A tubular door handle needs a foot at each end of its grip, to stand it on the door's outer skin. The tube has a bore of 21.4 mm and an outside of 25.4 mm, meets the foot squarely, and its end must sit 10 mm off the skin; the last 12 mm of it are straight.

An M6 bolt comes through the door from the other side, on the tube's axis, through a 6.6 mm hole in 0.76 mm sheet, and reaches 10 mm beyond the skin. Inside the door a steel spacer round the bolt, 12.7 mm outside and 8.7 mm in the bore, keeps the two skins apart. If someone pulls at one end of the handle, this foot alone may take 400 N outward. No fastener may show, and the handle is cleaned with alcohol. Make 1600 a year.

The bolt comes from behind, so the foot itself can be the nut and nothing shows outside. I turn it from 304 stainless bar and tap it M6 right through its 18 mm. The bolt engages 10 mm of that, well over its own diameter. At 400 N the bolt's 20 mm² carry 20 MPa, so the thread is not the limit.

The base is 38 mm across and 10 mm high. It covers the hole in the thin skin, clamps that skin against the spacer, which takes the bolt's force, and leaves a ledge of 6.3 mm round the tube for the weld, 4.8 mm of it flat. Its upper edge is rounded to 1.5 mm for hands and cloths.

Above it a spigot of 21.2 mm enters the tube by 8 mm. It centres the tube for welding and stays short of where its straight end stops. A 1 mm chamfer leads it in. Every surface is round about one axis, so a lathe makes the whole shape, and it is polished after welding.

CAD program (CadQuery, mm):

```python
"""Handle foot."""

import cadquery as cq

HANDLE_D = 25.4
ROSE_D = 38
HANDLE_WALL = 2
ROSE_H = 10
ROSE_R = 1.5
SPIGOT_D = HANDLE_D - 2 * HANDLE_WALL - 0.2
SPIGOT_L = 8

foot = (
    cq.Workplane("XY")
    .circle(ROSE_D / 2)
    .extrude(ROSE_H)
    .faces(">Z")
    .edges()
    .fillet(ROSE_R)
    .faces(">Z")
    .workplane()
    .circle(SPIGOT_D / 2)
    .extrude(SPIGOT_L)
    .faces(">Z")
    .edges()
    .chamfer(1)
    .faces(">Z")
    .workplane()
    .hole(6)  # tapped M6
)

result = foot
```
